- Holds the four output studs of a 400 V alternator, insulated from its steel terminal box.
- Datum: the first stud. Four brass M12 studs in a row, 70 apart, clamp through the board with a collar in front and a flange nut of 26 diameter behind.
- Two steel uprights, each 46 wide with edges rounded to 6, stand behind the board, centred at x −47 and x 257. Each offers two M6 fixings, at y −5 and y 39.
- Between live parts and steel, keep at least 8 mm through air and 14 mm over surfaces.
- Each stud passes 722 A and gets hot. Its nuts are tightened hard, and heavy cables tug at it.
- 200 boards a year.

The board must insulate, stay firm when hot and stand clamping. GPO-3, a glass-polyester laminate, does all three. It comes as strip, so a saw cut and a drill jig finish it, with no mould.

It is 340 × 80 × 12. The length spans both uprights with 18 beyond each line of fixings. The studs lie 23 above the lower edge; the height above them carries the upper pair of fixings. Four screws, 44 apart in height, resist the twist of a spanner on a stud.

Stud holes are 12.5, a close fit, so a stud cannot wander under its nut. Fixing holes are 6.6.

The tightest spot is behind the outer studs. From the nut's flange to the upright's edge there are 11 mm through air, and 17 mm over the board to where the upright's flat face begins. Both are above what is asked.

CAD program (build123d, mm):

```python
"""Terminal board. The first stud is at x 475, not at 0; y runs up from the line of studs, z forward from the board's back."""

import math
from build123d import *

CLEAR = {4: 4.5, 5: 5.5, 6: 6.6, 8: 9, 10: 11, 12: 13.5, 16: 17.5}
TRANSIT_PITCH = (70, 39)
BOARD_X = (410, 750)
BOARD_Y = (-23, 57)
BOARD_T = 12
STUD_HOLE = 12.5
BOARD_BOLT_X = (428, 732)
BOARD_BOLT_Y = (-5, 39)
STUD_X = [475 + TRANSIT_PITCH[0] * k for k in range(4)]  # N, W, V, U
PLANES = {"X": Plane.YZ, "Y": Plane.XZ, "Z": Plane.XY}
RIGHT, FAR, UP = Vector(1, 0, 0), Vector(0, 1, 0), Vector(0, 0, 1)
WAYS = {"X": RIGHT, "Y": FAR, "Z": UP}
CUT = Mode.SUBTRACT


def rounded_path(points, radii, closed):
    """Lines through the points, with an arc of the given radius at each corner."""
    corners = []
    for k, (here, radius) in enumerate(zip(points, radii)):
        if not radius:
            corners.append((here,))
            continue
        back, ahead = (points[k - 1] - here).normalized(), (points[(k + 1) % len(points)] - here).normalized()
        half = math.acos(back.dot(ahead)) / 2
        crown = here + (back + ahead).normalized() * (radius / math.sin(half) - radius)
        corners.append((here + back * radius / math.tan(half), crown, here + ahead * radius / math.tan(half)))
    edges = []
    for corner, following in zip(corners, corners[1:] + [corners[0] if closed else corners[-1]]):
        if len(corner) == 3:
            edges.append(Edge.make_three_point_arc(*corner))
        if (following[0] - corner[-1]).length > 1e-6:
            edges.append(Edge.make_line(corner[-1], following[0]))
    return Wire(edges)


def outline(points):
    """A sketch with corners (u, v) or (u, v, radius)."""
    return Face(rounded_path([Vector(*p[:2]) for p in points], [p[2] if len(p) > 2 else 0 for p in points], True))


def rect(w, h, radius=0):
    return outline([(u * w / 2, v * h / 2, radius) for u, v in ((-1, -1), (1, -1), (1, 1), (-1, 1))])


def disc(d, bore=0):
    return Face(Wire.make_circle(d / 2), [Wire.make_circle(bore / 2)] if bore else [])


def pattern(sketch, places):
    return [Pos(*place) * sketch for place in places]


def pad(axis, sketches, start, end, mode=Mode.ADD):
    """Extrudes one sketch or several along an axis, from start to end."""
    place = Pos(WAYS[axis] * start) * PLANES[axis].location
    faces = [place * sketch for sketch in (sketches if isinstance(sketches, list) else [sketches])]
    extrude(faces, amount=abs(end - start), dir=WAYS[axis] * math.copysign(1, end - start), mode=mode)


def pocket(axis, sketches, start, end):
    pad(axis, sketches, start, end, CUT)


def drill(axis, places, d, start, end):
    pocket(axis, pattern(disc(d), places), start, end)


def block(x, y, z, radius=0, mode=Mode.ADD):
    """A box between pairs of coordinates, with its upright edges rounded."""
    pad("Z", Pos(sum(x) / 2, sum(y) / 2) * rect(abs(x[1] - x[0]), abs(y[1] - y[0]), radius), *z, mode)


BOARD_BOLTS = [(x, y) for x in BOARD_BOLT_X for y in BOARD_BOLT_Y]

with BuildPart() as board:
    block(BOARD_X, BOARD_Y, (0, BOARD_T))
    drill("Z", BOARD_BOLTS, CLEAR[6], 0, BOARD_T)
    drill("Z", [(x, 0) for x in STUD_X], STUD_HOLE, 0, BOARD_T)

result = board.part
```
